Parents should be able to lower the handlebar of a youth bicycle in 5 mm steps, by 15 mm in all, without cutting the fork's shaft. Loose pieces on that shaft do this: below the stem they hold it up, and moved above it they let it down. The shaft is 28.56 mm across. Below the stack lies a headset cover with a flat top 36 mm across, and above it the stem, about 40 mm wide. The stack passes on the headset's preload, roughly 1 kN, and must not rock. It sits in the open, in rain. The bicycles take 30,000 pieces a year.

Steps of 5 mm over 15 mm mean three equal rings, each 5 mm high. They are turned from 6061 tube, tumbled and anodised against the rain.

The bore is 28.7 mm. That leaves 0.14 mm on the shaft, so the rings slide on by hand and still stack in line. The outside is 35 mm, just inside the cover's 36 mm top, so no edge overhangs.

The flat faces, turned square to the bore, keep the stack from rocking. The lower one has about 315 mm² and the upper one, inside its chamfer, about 282 mm², so 1 kN of preload presses on them with only about 3.5 MPa at most. A 0.3 mm chamfer breaks the upper outer edge.

The model, in CadQuery:

```python
"""Headset spacer."""

import cadquery as cq

STEERER_D = 28.6
SPACER_HIGH = 5

r = STEERER_D / 2 + 0.05

result = (
    cq.Workplane("XY")
    .circle(17.5)
    .extrude(SPACER_HIGH)
    .faces(">Z")
    .edges()
    .chamfer(0.3)
    .cut(cq.Workplane("XY").circle(r).extrude(SPACER_HIGH))
)
```
